- Closes the underside of a quadcopter's arm end, supports the motor's foot and stands the craft on the floor.
- Datum: rotor axis; u outward along the arm; z = 0 at the arm's underside.
- Arm end: 16.8 wide at u −2, ending at u 9.7. A light cover meets this part at u −25.
- Motor: 8.5 mm can from z 4.7 down to −15.3, 1.35 W of heat in hover, air moving down past it. Two wires leave its foot inboard.
- Vents in the arm: five, inboard of the motor; the middle one is a slot 2.6 long and 1.4 wide at u −8.8.
- Screws 1.4 x 5 at u −13.5 and −20.5, into 3 mm bosses that stand 0.8 below z = 0. A tongue 5.2 wide and 1.1 thick surrounds the inner boss.
- Propeller guard: a 1.5 mm collar round the arm end outboard of u −3.5, to rest at z −1.6. Its three barbs pass inward at u −2 on both sides and at the nose.
- Rubber foot: 2.6 mm stem, 1.4 long, seated at z −22.
- Landing: 20 N up through the foot.
- 800,000 a year.

One ABS injection moulding serves as lid, motor cup and leg, so the landing load runs from foot to arm through one piece.

- **Leg.** It tapers from 6.8 mm radius under the arm to 3.2 mm at the foot, with 1 mm walls. Its 1.4 mm floor matches the foot's stem.
- **Motor.** Three ribs bored to 8.4 mm crush onto the can over its last 2.8 mm and bear under it at z −15.3. A tapered entry centres it.
- **Cooling.** Two windows, 6.6 x 11 mm, bare the can's sides to the moving air. They face across the draw, so two slides form them.
- **Guard.** A ledge 1.1 mm thick carries the collar at z −1.6; notches in the rim let the barbs through.
- **Screws.** Heads sink in 3 mm wells and bear at z −2.1. A shallow socket fits over the outer boss, which takes side loads off the screws; a notch makes room for the tongue round the inner one.

CAD program (CadQuery, mm):

```python
"""Pod cover."""

import math
import cadquery as cq

SEAM = 24  # above the floor; in a hard, flat landing the belly grounds at 20 N a foot, before the arms yield at 25
WALL = 1.0
RIB = 1.0
DRAFT = 1.5
RIB_DRAFT = 0.6
PLAY = 0.1
LEAD_IN = 0.3
BOSS_D = 3.0
CLEAR_D = 1.6
WELL_D = 3.0
SPIGOT = 0.8
POD_HEAD_Z = -2.1
ARM_H, POD_H = 5.7, 4.7
ARM = [(-54, 7.2, ARM_H, 1.8), (-43, 5.5, ARM_H, 1.8), (-34, 5.2, ARM_H, 1.8), (-25, 5.1, 5.3, 1.9), (-16, 5.1, 4.8, 2.3), (-10, 6, 4.6, 2.8), (-5, 7.9, POD_H, 3.2),
       (-2, 8.4, POD_H, 3.4), (1, 7.8, POD_H, 3.4), (4, 6.3, 4.5, 3.2), (6, 4.8, 4.1, 3), (8, 2.9, 3.3, 2.6), (9.3, 1.4, 2.2, 2.4), (9.7, 0.6, 1.2, 2.2)]
LIT_U = -25
VENT_L = 2.6
VENT_W = 1.4
VENT_SLOTS = [(-8.8, 0), (-8.2, 2.9), (-8.2, -2.9)]
POD_SCREWS = [(-13.5, 0), (-20.5, 0)]
EYE_U, EYE_D, EYE_T = POD_SCREWS[-1][0], 5.2, 1.1  # the lens is tied to the inner pod screw, and carries the tension of the arm's underside
FOOT_H, STEM_D, STEM_L = 2, 2.6, 1.4
LEG = [(6.8, -2.6), (6.4, -17.5), (3.2, FOOT_H - SEAM)]  # radius, height
LEG_WINDOW, WINDOW_V = (1, -10.8, 6.6, 11), 3.2  # bares each side of the motor to the downwash: u, height, width, length; and how far in it is cut
MOTOR_RIBS = (0, 135, -135)
MOTOR_D = 8.5
MOTOR_L = 20
MOTOR_Z = 4.7
MOTOR_GRIP = 0.05
COLLAR_Z = -1.6
COLLAR_END = -3.5
COLLAR_GAP = 0.15
LEDGE_W, LEDGE_T = 1.4, 1.1  # the pod cover's ledge, on which the collar sits
BARB = 0.6
BARB_L = 3
SNAP_PLAY = 0.1
POD_HALF, POD_NOSE, BARB_U = max(row[1] for row in ARM), ARM[-1][0], COLLAR_END + BARB_L / 2


def slope(degrees):
    return math.tan(math.radians(degrees))


def even(rows, count):
    """Rows at even steps, on curves that pass through the given ones and never overshoot them."""
    steps = [math.hypot(b[0] - a[0], max(abs(v - u) for u, v in zip(a[1:], b[1:]))) for a, b in zip(rows, rows[1:])]
    rates = [[(v - u) / h for u, v in zip(a, b)] for a, b, h in zip(rows, rows[1:], steps)]
    slopes = [rates[0], *([2 * p * q / (p + q) if p * q > 0 else 0 for p, q in zip(a, b)] for a, b in zip(rates, rates[1:])), rates[-1]]
    out = []
    for i in range(count):
        s, k = i * sum(steps) / (count - 1), 0
        while k < len(steps) - 1 and s > steps[k]:
            s, k = s - steps[k], k + 1
        t, h = s / steps[k], steps[k]
        out.append([(1 + 2 * t) * (1 - t) ** 2 * a + t * (1 - t) ** 2 * h * p + t * t * (3 - 2 * t) * b + t * t * (t - 1) * h * q
                    for a, b, p, q in zip(rows[k], rows[k + 1], slopes[k], slopes[k + 1])])
    return out


def inset(rows, wall, columns):
    """The rows of a surface that lies one wall further in."""
    near = [(rows[max(k - 1, 0)], rows[min(k + 1, len(rows) - 1)]) for k in range(len(rows))]
    return [[v - wall * math.hypot(1, (b[i] - a[i]) / (b[0] - a[0])) * (i in columns) for i, v in enumerate(row)] for row, (a, b) in zip(rows, near)]


def arch(x, half, high, n, base=0, draft=DRAFT):
    """Half a superellipse across x, whose flanks lean in by the draft. n: 2 is an ellipse, 4 is full."""
    lean, turns = slope(draft) * abs(high), [k * math.pi / 400 for k in range(401)]
    rise = [abs(math.sin(t)) ** (2 / n) if 0 < k < 400 else 0 for k, t in enumerate(turns)]
    fine = [cq.Vector(x, (half - lean * r) * math.copysign(abs(math.cos(t)) ** (2 / n), math.cos(t)), base + high * r) for t, r in zip(turns, rise)]
    run = [0]
    for a, b in zip(fine, fine[1:]):
        run.append(run[-1] + (b - a).Length)
    points = [fine[0]]
    for k in range(1, 12):
        s = run[-1] * k / 12
        i = sum(r <= s for r in run) - 1
        points.append(fine[i] + (fine[i + 1] - fine[i]) * ((s - run[i]) / (run[i + 1] - run[i])))
    points.append(fine[-1])
    ways = [cq.Vector(0, -lean, way * high).normalized() * (run[-1] / 12) for way in (1, -1)]
    return cq.Edge.makeSpline(points, tangents=ways, parameters=list(range(13)), scale=False)


def trim(solid, point, outward):
    """Cuts off what lies beyond a plane."""
    return solid.cut(cq.Workplane(cq.Plane(point, (0, 1, 0), outward)).rect(200, 200).extrude(200))


def dome(rows, side, wall, count):
    """A smooth half body above (1) or below (-1) the seam, through rows (x, half width, height, fullness). A room reaches a little past the seam."""
    past = 0.3
    wires = [cq.Wire.assembleEdges([arch(x, half, side * (high + past), n, -side * past, 2 * DRAFT),
                                    cq.Edge.makeLine(cq.Vector(x, -half, -side * past), cq.Vector(x, half, -side * past))])
             for x, half, high, n in even(inset(rows, wall, (1, 2)), count)]
    solid = cq.Workplane(obj=cq.Solid.makeLoft(wires))
    return solid if wall else trim(solid, (0, 0, 0), (0, 0, -side))


def underside(wall=0.0):
    """The lower half of an arm, which the lens and the pod cover share, or the room in it."""
    return dome([row for row in ARM if not wall or row[0] <= 8], -1, wall, 36)


def peg(d, free, root, draft=1.0):
    """A round post or pin, d across at its free end and thicker toward its root."""
    length = abs(root - free)
    return cq.Workplane(obj=cq.Solid.makeCone(d / 2, d / 2 + length * slope(draft), length, cq.Vector(0, 0, free), cq.Vector(0, 0, root - free)))


def block(x0, x1, y0, y1, free, root, draft=RIB_DRAFT):
    """A rib or pad with these sizes at its free end, and thicker toward its root."""
    width, depth, e = abs(x1 - x0), abs(y1 - y0), abs(root - free) * slope(draft)
    return (
        cq.Workplane("XY", origin=((x0 + x1) / 2, (y0 + y1) / 2, free))
        .rect(width, depth)
        .workplane(offset=root - free)
        .rect(width + 2 * e, depth + 2 * e)
        .loft(ruled=True)
    )


def pilot(mouth, floor, d, lead=0.15, taper=LEAD_IN):
    """A cored hole with a lead-in at its mouth."""
    return (
        cq.Workplane("XZ")
        .polyline([(0, mouth), (d / 2 + lead, mouth), (d / 2, mouth + math.copysign(taper, floor - mouth)), (d / 2, floor), (0, floor)])
        .close()
        .revolve(360, (0, 0, 0), (0, 1, 0))
    )


def screw_well(top, head):
    """The tube round a sunken screw head, and the room for the screw."""
    tube = peg(WELL_D + 2 * RIB + 0.1, top, -ARM_H)
    room = peg(WELL_D, head, -ARM_H - 1).union(cq.Workplane("XY").circle(CLEAR_D / 2).extrude(ARM_H, both=True))
    return tube, room


def cover_end(solid, wall=0.0):
    return trim(solid, (LIT_U + wall, 0, 0), (-1, 0, -slope(1)))


def leg_body(wall=0.0):
    """The cup round the motor, which runs down into the leg, or the room in it."""
    (r0, top), (r1, knee), (r2, sole) = LEG
    top, floor = 1 if wall else top, sole + STEM_L * wall
    bend = cq.Vector(r1 - wall, knee, 0)
    down = (cq.Vector(r2 - 0.6 * wall, floor, 0) - bend).normalized()
    up = (cq.Vector(r0 - wall, top, 0) - bend).normalized()
    reach = (10 - wall) / math.tan(down.getAngle(up) / 2)  # from the knee's corner to the ends of its rounding
    start, end = bend + down * reach, bend + up * reach
    return (
        cq.Workplane("XZ")
        .moveTo(0, top)
        .lineTo(0, floor)
        .lineTo(r2 - 0.6 * wall, floor)
        .lineTo(start.x, start.y)
        .tangentArcPoint((end.x, end.y), relative=False)
        .lineTo(r0 - wall, top)
        .close()
        .revolve(360, (0, 0, 0), (0, 1, 0))
    )


def pod_outline(gap):
    """Points round the outer half of a pod, one gap away from it."""
    side = [cq.Vector(u, half, 0) for u, half, _, _ in even(ARM, 36) if u > COLLAR_END - 4.5]
    line = side + [cq.Vector(p.x, -p.y, 0) for p in side[::-1]]
    outline = [p + cq.Vector(a.y - b.y, b.x - a.x, 0).normalized() * gap for a, p, b in zip(line, line[1:], line[2:])]
    return [(p.x, p.y) for p in outline]


def pod_plate(gap, z, thickness):
    """A plate under z with the pod's outline, as long as the guard's collar."""
    plate = cq.Workplane("XY", origin=(0, 0, z)).spline(pod_outline(gap)).close().extrude(-thickness)
    return trim(plate, (COLLAR_END, 0, 0), (-1, 0, 0))


def cover_notches():
    """Notches in the pod cover's rim, for the lens's eye and the guard's barbs."""
    half, reach = EYE_D / 2 + 2 * PLAY, BARB_L / 2 + SNAP_PLAY
    return [block(LIT_U - 1, EYE_U + half, -half, half, -EYE_T, 1, 3),
            block(POD_NOSE - BARB - SNAP_PLAY, POD_NOSE + 3, -BARB_L, BARB_L, COLLAR_Z, 1, 3),
            *(block(BARB_U - reach, BARB_U + reach, side * (LEG[0][0] + 0.1), side * (POD_HALF + 3), COLLAR_Z, 1, 3) for side in (1, -1))]


def leg_window(side, depth):
    """What one of the leg's two windows takes away."""
    u, z, width, length = LEG_WINDOW
    return cq.Workplane("XY").box(width, depth, length).edges("|Y").fillet(2).translate((u, side * (WINDOW_V + depth / 2), z))


tube, room = screw_well(0, POD_HEAD_Z)
seat = MOTOR_Z - MOTOR_L

wells = cq.Workplane("XY")
for u, v in POD_SCREWS:
    wells = wells.union(tube.translate((u, v, 0)))
wells = wells.intersect(underside(WALL / 2))

# three crush ribs grip the motor's foot and bear under it
rib = block(MOTOR_D / 2 - 1, MOTOR_D, -RIB / 2, RIB / 2, seat + 7, LEG[-1][1])
ribs = cq.Workplane("XY")
for a in MOTOR_RIBS:
    ribs = ribs.union(rib.rotate((0, 0, 0), (0, 0, 1), a))
ribs = ribs.cut(pilot(seat + 7, seat, MOTOR_D - 2 * MOTOR_GRIP, 0.4, 4.2)).intersect(leg_body(WALL / 2))

cover = (
    cover_end(underside())
    .union(leg_body())
    .union(pod_plate(COLLAR_GAP / 2, 0, -COLLAR_Z))  # the rim stands upright inside the guard's collar
    .union(pod_plate(LEDGE_W, COLLAR_Z, LEDGE_T))
    .cut(cover_end(underside(WALL), WALL))
    .cut(leg_body(WALL))
)
for side in (1, -1):
    cover = cover.cut(leg_window(side, MOTOR_D))
cover = cover.union(wells).union(ribs)
for u, v in POD_SCREWS:
    cover = cover.cut(room.translate((u, v, 0)))
    cover = cover.cut(pilot(0, -SPIGOT, BOSS_D + 2 * PLAY, 0.1).translate((u, v, 0)))
# Of the arm's five vents only the middle one goes on through this cover; the air from the other four runs down the motor and out of the windows
cover = cover.cut(cq.Workplane("XY").pushPoints(VENT_SLOTS[:1]).slot2D(VENT_L, VENT_W).extrude(-(POD_H + 0.2)))
for notch in cover_notches():
    cover = cover.cut(notch)
cover = cover.cut(pilot(LEG[-1][1], LEG[-1][1] + STEM_L + 0.5, STEM_D))

result = cover
```
